This is the lens of a turn signal on the left front of a driverless truck's hood. One amber LED, 10 mm in diameter and 1 W, sits just under the hood's surface at x = 455 (x runs to the rear), 462 mm from the truck's centre line and about 1,435 mm above the floor. The hood's face there leans inward: at the LED it is 470 mm out at a height of 1,415, 461 at 1,440 and about 425 at 1,470. At 1,415 it narrows by 8 mm a metre to the rear; higher up it rounds off toward the tail and narrows faster. Ahead of it a leg of the sensor arch, a 50 mm tube, slants upward: at the LED's height its middle is at x = 130, 485 mm from the centre line. The mast's upright light bar stands at x = -200 and reaches 419 mm out. People beside the truck and in front of it must see the signal. It is wiped clean and sometimes brushed by sleeves. The yearly quantity is 100.

The back of the lens must match a doubly curved hood, and 100 a year do not justify a mould. I print it in clear resin, which gives the curve directly; the amber comes from the LED.

It is a narrow bar, 186 mm long, with the LED at mid-length. It is 24 mm high at the front and 22 at the rear, and drops 20 mm along its length. The 10 mm corner radii make the ends almost round, which helps a sleeve or cloth to slide off. They round only the outline, though: a sharp outer edge, 6 mm proud of the hood and only about 71 degrees along the bottom, could still catch a sleeve, so it has a 2 mm radius all round. The lens is 6 mm thick and glued to the hood, so light can travel sideways in it to its front end. People straight ahead still do not see it, as they must: the arch's leg hides it up to about 10 degrees outward ((510 - 467) / (362 - 130) = 0.19), and the mast and its light bar hide it from most places nearer the middle. So I ask the arch's designer for a second amber LED, 10 mm and 1 W, with its seat and lead, on the front of that leg, facing forward and switched with this one. A white light strip runs up the front of the leg from a height of 1,415 to 1,657 and would outshine an amber LED beside it, so the LED goes above the strip, at about 1,710, on an angled seat, as the leg slants back there. The seat has a level 10 mm bore and holds the LED's tip at x = 100, 485 mm from the centre line. There it is seen from straight ahead and, past the light bar, whose front face is at x = -220, up to about 12 degrees inward ((485 - 419) / (100 + 220) = 0.206), so on the truck's centre line from 485 / 0.206 = 2,350 mm ahead of it. Without this LED the signal fails people in front. A tall, wide load can still hide it, as it can the front lamps of any forklift. A single LED will still be brightest in the middle; how far the ends light up is to be tested.

The part in CadQuery (millimetres):

```python
"""Left front signal."""

import math
import cadquery as cq

SKIN = [
    (140, -303, 150, 4.5, 602, 76, 20, 1438, 4.3),
    (280, -303, 150, 4.5, 602, 76, 20, 1438, 4.3),
    (300, -303, 150, 4.5, 600, 76, 20, 1438, 4.3),
    (330, -301, 150, 4.2, 588, 86, 20, 1436, 4.2),
    (365, -296, 150, 3.8, 575, 88, 20, 1434, 4.1),
    (395, -277, 150, 3.3, 567, 70, 20, 1433, 4),
    (418, -220, 150, 2.8, 564, 32, 20, 1433, 4),
    (440, -155, 150, 2.4, 561, 8, 20, 1433, 4),
    (465, -90, 150, 2.2, 560, 0, 20, 1433, 4),
    (500, -20, 150, 2.1, 559, 0, 20, 1433, 4),
    (560, 48, 150, 2, 559, 0, 20, 1433, 4),
    (660, 102, 150, 2, 559, 0, 20, 1433, 4),
    (850, 130, 150, 2, 559, 0, 20, 1427, 4),
    (1000, 151, 148, 2, 552, 0, 20, 1405, 4),
    (1120, 168, 140, 2, 539, 0, 20, 1372, 4),
    (1240, 183, 125, 2, 517, 0, 8, 1316, 4),
    (1300, 191, 115, 2, 506, 0, 8, 1258, 4),
    (1340, 196, 110, 2, 498, 0, 8, 1198, 4),
    (1365, 199, 105, 2, 492, 0, 8, 1140, 3.9),
    (1390, 202, 100, 2, 485, 0, 8, 1050, 3.8),
    (1415, 205, 100, 2, 477, 0, 8, 860, 3.7),
    (1440, 205, 100, 2, 468, 0, 8, 710, 3.6),
    (1470, 205, 100, 2, 455, 0, 8, 590, 3.5),
    (1510, 205, 100, 2, 434, 0, 8, 460, 3.5),
    (1570, 205, 100, 2, 398, 0, 8, 280, 3.5),
]
NOSE_Y, TAIL_DEPTH, TOE_END = 400, 300, 290
SKIN_T, EDGE_R = 6, 2


def totals(steps):
    """The running totals of the steps, from 0."""
    out = [0]
    for step in steps:
        out.append(out[-1] + step)
    return out


def span(ends, s):
    """The index of the last of the rising ends that s has reached."""
    return sum(end <= s for end in ends) - 1


def even(rows, step=22):
    """Rows at even steps, on curves that pass through the given ones and never overshoot them."""
    runs = [math.hypot(b[0] - a[0], 0.6 * max(abs(b[i] - a[i]) for i in (1, 5, 7)), 3 * (b[4] - a[4])) for a, b in zip(rows, rows[1:])]
    rates = [[(v - u) / h for u, v in zip(a, b)] for a, b, h in zip(rows, rows[1:], runs)]
    slopes = [rates[0], *([2 * p * q / (p + q) if p * q > 0 else 0 for p, q in zip(a, b)] for a, b in zip(rates, rates[1:])), rates[-1]]
    ends, out = totals(runs), []
    count = round(ends[-1] / step)
    for s in (i * ends[-1] / count for i in range(count + 1)):
        k = min(span(ends, s), len(runs) - 1)
        t, h = (s - ends[k]) / runs[k], runs[k]
        out.append([(1 + 2 * t) * (1 - t) ** 2 * a + t * (1 - t) ** 2 * h * p + t * t * (3 - 2 * t) * b + t * t * (t - 1) * h * q for a, b, p, q in zip(rows[k], rows[k + 1], slopes[k], slopes[k + 1])])
    return out


def spaced(points, count):
    run, out = totals(math.dist(a, b) for a, b in zip(points, points[1:])), []
    for s in (run[-1] * i / count for i in range(count)):
        k = span(run, s)
        out.append([a + (b - a) * (s - run[k]) / (run[k + 1] - run[k]) for a, b in zip(points[k], points[k + 1])])
    return out


def half_ring(row):
    """Points round the right half of the body at one height: 14 on the nose, 18 along the side, 29 on the tail."""
    z, _, depth, full, half, _, taper, tail, tail_full = row
    nose = SKIN[0][1]
    ramp = lambda run: (run + math.hypot(run, 20)) / 2
    width = lambda x: half - taper * ramp(x - TOE_END) / 1000
    turns = [(round(math.cos(k * math.pi / 400), 12), math.sin(k * math.pi / 400)) for k in range(201)]
    front = [(x := nose + (depth - 12) * (1 - c ** (2 / full)) + 12 * s ** (2 / full), NOSE_Y + (width(x) - NOSE_Y) * s ** (2 / full)) for c, s in turns]
    rear = [(x := tail - TAIL_DEPTH * (1 - s ** (2 / tail_full)), width(x) * c ** (2 / tail_full)) for c, s in turns]
    middle = [(x := front[-1][0] + (rear[0][0] - front[-1][0]) * (k / 18 - 0.1 * math.sin(k * math.pi / 9)), width(x)) for k in range(18)]
    return [cq.Vector(x, y, z) for x, y in (*spaced(front, 14), *middle, *spaced(rear, 28), (tail, 0))]


def lofted(grid, depth, close, knots):
    """The solid that lies depth under the surface through the grid's rings; close gives the corners that shut each ring, knots the points at which its patches meet."""
    wires = []
    for i, ring in enumerate(grid):
        below, above, line = grid[max(i - 1, 0)], grid[min(i + 1, len(grid) - 1)], []
        for k, p in enumerate(ring):
            q = p + (ring[min(k + 1, len(ring) - 1)] - ring[max(k - 1, 0)]).cross(above[k] - below[k]).normalized() * depth
            line.append(q if 0 < i < len(grid) - 1 else cq.Vector(q.x, q.y, p.z))
        corners = [line[-1], close(line[-1]), close(line[0]), line[0]]
        ways = {k: (line[min(k + 1, len(line) - 1)] - line[max(k - 1, 0)]) * (0.5 if 0 < k < len(line) - 1 else 1) for k in knots}
        arcs = [cq.Edge.makeSpline(line[a:b + 1], tangents=[ways[a], ways[b]], parameters=list(range(a, b + 1)), scale=False) for a, b in zip(knots, knots[1:])]
        wires.append(cq.Wire.assembleEdges([*arcs, *(cq.Edge.makeLine(a, b) for a, b in zip(corners, corners[1:]))]))
    return cq.Solid.makeLoft(wires)


def hull(depth, low, high):
    """The body between two heights, from side to side round its tail."""
    halves = [half_ring(row)[18:] for row in even(SKIN) if low <= row[0] <= high]
    return lofted([[*ring, *(cq.Vector(p.x, -p.y, p.z) for p in ring[-2::-1])] for ring in halves], depth, lambda p: cq.Vector(SKIN[0][1] - depth, p.y, p.z), (0, 10, 22, 35, 49, 62, 84))  # no patches meet within the lens, so its edge can be rounded


def crown(depth):
    return cq.Workplane(obj=hull(depth, 850, 1600))


FRONT_LENS = [(362, 1428), (548, 1408), (548, 1430), (362, 1452)]
CORNER_R = 10
depth = 300

lens = (
    cq.Workplane("XZ", origin=(0, -300, 0))
    .polyline(FRONT_LENS)
    .close()
    .extrude(depth)
    .edges("|Y")
    .fillet(CORNER_R)
    .intersect(crown(0))
    .cut(crown(SKIN_T))
)
lens = lens.faces("%BSPLINE").faces("<Y").edges().fillet(EDGE_R)  # round its outer face, so that no sleeve catches

result = lens
```
